An air cushion slows the piston of a cylinder, and this ring takes the last of the blow, about 2 J, quietly.
- It lies in a recess of the piston, 43 mm across and 2.5 mm deep, round a neck 25 mm across and 3.5 mm long. Beyond the neck a 28 mm shoulder must keep it in.
- It must touch the end cap 1 mm before the piston does. The cap's flat face reaches from 34 to 50 mm across.
- With the piston resting on it, air from the middle must still reach the piston's whole face, or the return stroke starts weakly.
- Air thrust up to 3.1 kN; the piston itself may then land.
- Up to 1 m/s, -10 to +80 °C, slightly oily air.
- Volume: 10,000 a year.

Repeated blows and a trace of oil suit polyurethane, and 10,000 a year suit a simple mould. The ring is TPU, 3.5 mm thick, so it stands 1 mm out of the 2.5 mm recess.

It is 42 mm across in the 43 mm recess, because rubber keeps its volume and needs somewhere to go when pressed. The 25 mm hole fits the neck, and the 28 mm shoulder covers its edge by about 1.4 mm all round. No glue is needed.

Six radial grooves, 3 mm wide and 1 mm deep, cross the face that meets the cap. Through them air passes from the middle to the outer part of the piston while the ring rests on the cap. The back is flat and forms the parting face. The sides have 2° of draft so that the ring leaves the mould.

The model, in CadQuery:

```python
"""Buffer."""

import math

import cadquery as cq

BUFFER_D, BUFFER_T, BUFFER_PROUD = 42, 3.5, 1  # pressed flat, a buffer has taken about 2 J, and the piston's core lands on the cap
BUFFER_GROOVES, BUFFER_GROOVE_W, BUFFER_DRAFT = 6, 3, 2  # the grooves let air reach the whole piston at its stop
CUSHION_NECK_D = 25  # carries the buffer, which the shoulder keeps in

neck = cq.Workplane("XY").circle(CUSHION_NECK_D / 2).extrude(BUFFER_T, taper=-BUFFER_DRAFT)
buffer = cq.Workplane("XY").circle(BUFFER_D / 2).extrude(BUFFER_T, taper=BUFFER_DRAFT).cut(neck)

narrowing = 2 * BUFFER_PROUD * math.tan(math.radians(BUFFER_DRAFT))
groove = (
    cq.Workplane("XY", origin=((BUFFER_D + CUSHION_NECK_D) / 4, 0, BUFFER_T - BUFFER_PROUD))
    .rect(BUFFER_D / 3 - narrowing, BUFFER_GROOVE_W - narrowing)
    .workplane(offset=BUFFER_PROUD)
    .rect(BUFFER_D / 3, BUFFER_GROOVE_W)
    .loft()
)
for i in range(BUFFER_GROOVES):
    buffer = buffer.cut(groove.rotate((0, 0, 0), (0, 0, 1), i * 360 / BUFFER_GROOVES))

result = buffer
```
